The rod in question carries a welding torch at its front end and tilts it by turning about its own axis.

Measure from the middle of the front clamp, which grips from -18 to 18 with a 22.05 bore. A plain guide with a 22.1 bore supports the rod from 301 to 331. A worm box's hollow hub turns it, from 360 to 389, with a 22 bore; an M6 set screw points inward in the hub at 382. Nothing limits the rod behind the hub.

Torch, clamps and leads weigh about 50 N and hang 75 in front of the datum. The tip shouldn't sag by more than 1 mm from the rod's bending. We'd like some 20 mm of adjustment along the axis. Expect spatter, heat and flux dust. 40 a year.

Three bores fix the diameter at 22, so what remains is stiffness, surface and grip. Ground stainless 304 bar slides in the bores as bought, and doesn't rust under flux dust.

From the guide's front to the torch the overhang is 376. The guide has play and can't hold the rod's slope, so the rod also bends over the 73 from there to the hub's middle. With 50 N the torch sags by about 0.5 mm in all and the rod sees 18 MPa, so solid bar is ample.

It is 408 long, from the clamp's front face to 1 past the hub. A flat, 2 deep and 36 long, takes the hub's set screw, so the torch can't slip round if the screw loosens a little, and the burr stays below the round surface.

The flat runs from 352 to 388. The rod can therefore slide back 27 while the whole screw still bears on it. It stays behind the guide, whose bore always holds a full round. Milling it in V-blocks is the only cut besides sawing.

The part in CadQuery (millimetres):

```python
"""Torch rod."""

import cadquery as cq

ROD_D = 22
ROD_L = 408
FLAT_DEEP, FLAT_L, FLAT_END = 2, 36, ROD_L - 20  # the hub's set screw drives the rod by this flat
CLAMP_L = 36

rod = cq.Workplane("XZ", origin=(0, -CLAMP_L / 2, 0)).circle(ROD_D / 2).extrude(-ROD_L)

flat = (
    cq.Workplane("XY", origin=(ROD_D / 2 - FLAT_DEEP, FLAT_END - FLAT_L, 0))
    .box(ROD_D, FLAT_L, 2 * ROD_D, centered=(False, False, True))
)

result = rod.cut(flat)
```
